A rubber washer, 3 mm thick with a 4.2 mm hole, lies in a cup at the foot of a faucet's brass spindle. Your piece holds it there, and the owner must be able to take it out with a household screwdriver. Measure from the cup's floor: the spindle has a blind 8-32 hole, threaded 10 mm deep, and the washer's free face is at 3.0 mm.

When the tap shuts, the washer lands on a seat whose opening is 8 mm wide and 4 mm deep, and your piece dips into it. The washer may wear by 1 mm, and the seat bites another 0.3 mm. As it lands, the seat drags the washer anticlockwise, seen from the head.

Drinking water to 71 °C, at most 0.25% lead. Quantity: 50,000 a year, low cost.

At 50,000 a year a screw is cold-headed from wire and its thread rolled, with hardly any waste. Brass C260 heads well, has practically no lead and matches the spindle.

The head is 7.3 mm across, 0.35 mm a side clear of the seat's opening. Snug, it sinks 0.4 mm into the rubber, a 13% squeeze. It is 2.3 mm high, so it stands 1.9 mm proud, and 3.2 mm with the washer worn and bitten, still inside the 4 mm. The top is domed to leave the water more room at the rim.

A slot 1.3 mm wide and 1.5 mm deep takes a common blade and leaves 0.8 mm of head below it. The shank is 9.5 mm: 2.6 through the squeezed washer and 6.9 into the spindle, well short of the thread's end. The seat's drag would undo a right-hand screw, so it is fitted with low-strength thread locker, which a screwdriver can still break.

The model, in OpenSCAD:

```openscad
// Washer screw. z = 0 is the underside of the head, 2.6 mm above the cup's floor when fitted; +z points away from the spindle.

$fn = 96;

TAP_D = 4.166;
SCREW_HEAD_D = 7.3;
SCREW_HEAD_H = 2.3;
SCREW_RIM = 0.8;
SCREW_L = 9.5;
SCREW_POINT = 0.5;
SLOT_W = 1.3;  // No. 8 slot of ASME B18.6.3, for a 1.2 blade
SLOT_DEPTH = 1.5;

dome_h = SCREW_HEAD_H - SCREW_RIM;
dome_r = (pow(SCREW_HEAD_D / 2, 2) + pow(dome_h, 2)) / (2 * dome_h);
dome_angle = asin(SCREW_HEAD_D / 2 / dome_r);
dome_steps = 24;

eps = 0.01;

module screw() {
    rotate_extrude()
        polygon(concat(
            [
                [0, -SCREW_L],
                [TAP_D / 2 - SCREW_POINT, -SCREW_L],
                [TAP_D / 2, -SCREW_L + SCREW_POINT],
                [TAP_D / 2, 0],
                [SCREW_HEAD_D / 2, 0],
                [SCREW_HEAD_D / 2, SCREW_RIM]
            ],
            [
                for (i = [dome_steps - 1 : -1 : 0])
                    let (a = dome_angle * i / dome_steps)
                    [dome_r * sin(a), SCREW_HEAD_H - dome_r * (1 - cos(a))]
            ]
        ));
}

// driver slot
module slot() {
    translate([-SCREW_HEAD_D / 2 - eps, -SLOT_W / 2, SCREW_HEAD_H - SLOT_DEPTH])
        cube([SCREW_HEAD_D + 2 * eps, SLOT_W, SLOT_DEPTH + eps]);
}

difference() {
    screw();
    slot();
}
```
